A carriage's flat side is a U of 18 mm plywood, and its edge needs a raised trim. This piece does the right half, seen from outside. From the U's lowest point the edge runs as an arc of 900 mm radius through 55 degrees, then 1900 mm radius through 35 degrees to upright, then straight up to 1665 mm above that point. Behind the plywood runs a steel hoop, 40 mm wide with a 5 mm wall, its centreline 32 mm in from the edge. The side must be fastened to this hoop by screws that staff can reach from outside. Windows and door stay at least 100 mm from the edge. The trim is painted, and it gets rain and leaning visitors. Six a year.

I rout it from 9 mm plywood in one piece. The half U is about 1.08 x 1.67 m, so it fits a 2440 x 1220 mm sheet with no joint in the curve. The outer edge follows the side exactly.

It is 45 mm wide, which covers the hoop's centreline with 13 mm to spare. So the trim can also carry the fastening: six M5 countersunk screws go through trim and side into threads in the hoop. They sit 32 mm in from the edge and roughly 400 mm apart, with the end ones 65 and 87 mm from the ends of the hoop's line. Every head stays within reach, and the trim spreads the clamping along the side's edge. The countersinks are under 3 mm deep, so two thirds of the thickness stays under each head.

The model, in FreeCAD:

```python
"""Right border, seen from outside: y is up, the outer face is z = 0, and the U's lowest point is at (0, 320)."""

import FreeCAD as App
import Part
from FreeCAD import Vector
from math import cos, radians, sin

M5, M6, M8, M10, M12, M24 = 5, 6, 8, 10, 12, 24
CLEAR = {M5: 5.5, M6: 6.6, M8: 9, M10: 11, M12: 13.5, M24: 25}
SINK = 2.24  # head of an ISO 10642 screw, in diameters
SHEET = 2
BODY_BOTTOM = 320
BODY_TOP = 1985
BELLY_R, BELLY_ANGLE, FLANK_R = 900, 55, 1900
BORDER_W, BORDER_T = 45, 9
SKIN_IN = 10
HOOP_TOP = 1989
HOOP = (40, 40, 5)
HOOP_SCREWS = (0.03, 0.21, 0.4, 0.58, 0.77, 0.96)  # parts of the way up a hoop
HOOP_IN = SKIN_IN + SHEET + HOOP[0] / 2
BODY_X = FLANK_R - (FLANK_R - BELLY_R) * sin(radians(BELLY_ANGLE))
FLANK_TOP = BODY_BOTTOM + BELLY_R + (FLANK_R - BELLY_R) * cos(radians(BELLY_ANGLE))
DOWN = Vector(0, 0, -1)


def u_line(inset, top):
    """The right half of the U, inset from its edge, from the lowest point up to y = top."""

    def belly(angle):
        r, a = BELLY_R - inset, radians(angle)
        return Vector(r * sin(a), BODY_BOTTOM + BELLY_R - r * cos(a), 0)

    def flank(angle):
        r, a = FLANK_R - inset, radians(angle)
        return Vector(BODY_X - FLANK_R + r * sin(a), FLANK_TOP - r * cos(a), 0)

    return [
        Part.Arc(belly(0), belly(BELLY_ANGLE / 2), belly(BELLY_ANGLE)).toShape(),
        Part.Arc(belly(BELLY_ANGLE), flank((BELLY_ANGLE + 90) / 2), flank(90)).toShape(),
        Part.LineSegment(flank(90), Vector(BODY_X - inset, top, 0)).toShape(),
    ]


def half_u(inset):
    closing = Part.makePolygon([
        Vector(BODY_X - inset, BODY_TOP, 0),
        Vector(0, BODY_TOP, 0),
        Vector(0, BODY_BOTTOM + inset, 0),
    ])
    outline = Part.Wire(u_line(inset, BODY_TOP) + closing.Edges)
    return Part.Face(outline).extrude(DOWN * BORDER_T)


def position_at(edges, part):
    """The point at the given part of the length of a chain of edges."""
    length = part * sum(edge.Length for edge in edges)
    for edge in edges:
        if length <= edge.Length:
            break
        length -= edge.Length
    return edge.valueAt(edge.getParameterByLength(length))


hoop_line = u_line(HOOP_IN, HOOP_TOP)
HOOP_SPOTS = [position_at(hoop_line, part) for part in HOOP_SCREWS]

border = half_u(0).cut(half_u(BORDER_W))
head_r = SINK * M5 / 2
for spot in HOOP_SPOTS:
    hole = Part.makeCylinder(CLEAR[M5] / 2, BORDER_T, spot, DOWN)
    sink = Part.makeCone(head_r, 0, head_r, spot, DOWN)  # 90 degrees
    border = border.cut(hole).cut(sink)

result = border
Part.show(result)
```
